The last piece of a surgical robot's arm carries the tool, up to 5 kg, and passes every force on it to a force sensor. Its front face, the datum, must follow ISO 9409-1-50-4-M6: 63 mm across, a 31.5 H7 recess, four M6 threads on a 50 mm circle and a 6 H7 pin hole on the same circle.

Behind it stands the sensor's hub, 40 mm across, with its end 11.5 mm behind the datum and six M4 threads on a 20 mm circle. Only the front is open to a screwdriver. A housing with a 64 mm bore surrounds the flange from 6.5 mm behind the datum. The flange must not touch it, or the sensor reads wrongly, yet saline must stay out. A cable socket begins 15 mm behind the datum. The sensor's fixed body, 50 mm across, begins 14 mm behind it, and the flange must not touch that either. 200 a year.

All force has to go through the sensor's hub, so the flange is fixed there only. Six countersunk M4 screws go in from the floor of the front recess, which is 6 mm deep and leaves a web of 5.5 mm. At the back, a 40 mm recess 1.5 mm deep centres the flange on the hub.

The body is 63 mm across and 13 mm thick. It keeps 0.5 mm from the housing all round, 1 mm from the sensor's fixed body and 2 mm from the cable socket. Into its rim I turn a groove 3.3 mm wide with a 60 mm floor. An O-ring of 2.5 mm section is squeezed there to 2 mm by the housing's bore, and seals while the flange floats. The ring carries a little of the force past the sensor, which calibration must allow for.

The M6 threads are 8 mm deep and blind, so no saline gets through them. The six M4 holes do go through the web, and a countersunk head alone doesn't keep saline out of the housing: it would creep past the screws to the sensor, however well the O-ring seals. So each head is set in silicone sealant, all round its cone, when the flange is screwed to the hub. I choose a neutral-cure silicone, as the kind that gives off acetic acid can corrode the screws and the sensor. Whenever a screw has been out, its cone is cleaned and sealed afresh. The part is turned from 6061-T6, drilled in a jig and anodised.

The part in FreeCAD (millimetres):

```python
"""Tool flange."""

import math

import FreeCAD as App
import Part
from FreeCAD import Vector

LEAD = 0.5  # lead-in chamfer of bores and spigots
PITCH = {2: 0.4, 2.5: 0.45, 3: 0.5, 4: 0.7, 5: 0.8, 6: 1, 8: 1.25, 10: 1.5, 12: 1.75}
CLEAR = {2: 2.4, 2.5: 2.9, 3: 3.4, 4: 4.5, 5: 5.5, 6: 6.6, 8: 9}
SUNK_HEAD = 2.24  # ISO 10642: head over thread
FLANGE, FLANGE_CIRCLE, FLANGE_RECESS, FLANGE_PIN, FLANGE_THICK = 63, 50, 31.5, 6, 13  # ISO 9409-1-50-4-M6
RECESS_DEPTH = 6
SENSOR_HUB = 40
SENSOR_HUB_CIRCLE = 20
FLANGE_SEAL, SEAL_AT, SEAL_GROOVE = (60, 2.5), -9.8, 3.3  # the O-ring between flange and housing


def chamfered(points):
    """The corners (r, z) of a profile, with those that are given as (r, z, chamfer) broken."""
    out = []
    for k, (r, z, *size) in enumerate(points):
        for other in (points[k - 1], points[(k + 1) % len(points)]) if size else ():
            far = math.hypot(other[0] - r, other[1] - z)
            out.append((r + (other[0] - r) * size[0] / far, z + (other[1] - z) * size[0] / far))
        out += [] if size else [(r, z)]
    return out


def revolved(points):
    """A half section in the XZ plane, revolved about Z."""
    corners = [Vector(r, 0, z) for r, z in chamfered(points)]
    face = Part.Face(Part.makePolygon(corners + corners[:1]))
    return face.revolve(Vector(0, 0, 0), Vector(0, 0, 1), 360)


def ring(outside, inside, z0, z1):
    return [(inside / 2, z0), (outside / 2, z0), (outside / 2, z1), (inside / 2, z1)]


def through(d, depth, sink):
    """What a drill and its countersink take away."""
    r = d / 2
    return revolved([(0, 1), (sink / 2, 1), (sink / 2, 0), (r, r - sink / 2), (r, -depth), (0, -depth)])


def blind(d, core, depth, end):
    """A bore to depth, with its core drilled on to end."""
    tip = end + core / 2 * math.tan(math.radians(31))
    return revolved([(0, 0), (d / 2, 0), (d / 2, -depth), (core / 2, -depth), (core / 2, -end), (0, -tip)])


def tapped(d, depth):
    return blind(d, d - PITCH[d], depth, depth + 2.5 * PITCH[d])


def reamed(d, depth):
    return blind(d, d - 0.2, depth, depth + 0.5)


def on_circle(shape, d, z, angles):
    """Copies on a bolt circle; angles is a list, or a count that is spread evenly from half a step."""
    angles = [(k + 0.5) * 360 / angles for k in range(angles)] if isinstance(angles, int) else angles
    placed = shape.translated(Vector(d / 2, 0, z))
    return [placed.rotated(Vector(0, 0, 0), Vector(0, 0, 1), a) for a in angles]


def tool_flange_profile():
    return [
        (0, 1.5 - FLANGE_THICK),
        (SENSOR_HUB / 2, 1.5 - FLANGE_THICK),
        (SENSOR_HUB / 2, -FLANGE_THICK, 0.3),
        (FLANGE / 2, -FLANGE_THICK, LEAD),
        (FLANGE / 2, 0, LEAD),
        (FLANGE_RECESS / 2, 0, LEAD),
        (FLANGE_RECESS / 2, -RECESS_DEPTH),
        (0, -RECESS_DEPTH),
    ]


def tool_flange_holes():
    """The six countersunk holes go through the web, so their screws' heads are set in neutral-cure silicone sealant."""
    screw = through(CLEAR[4], FLANGE_THICK - RECESS_DEPTH, SUNK_HEAD * 4)
    return [
        *on_circle(tapped(6, 8), FLANGE_CIRCLE, 0, 4),
        *on_circle(reamed(FLANGE_PIN, 6), FLANGE_CIRCLE, 0, [0]),
        *on_circle(screw, SENSOR_HUB_CIRCLE, -RECESS_DEPTH, 6),
    ]


part = revolved(tool_flange_profile())
part = part.cut(revolved(ring(FLANGE + 1, FLANGE_SEAL[0], SEAL_AT - SEAL_GROOVE / 2, SEAL_AT + SEAL_GROOVE / 2)))
for hole in tool_flange_holes():
    part = part.cut(hole)

result = part
Part.show(result)
```
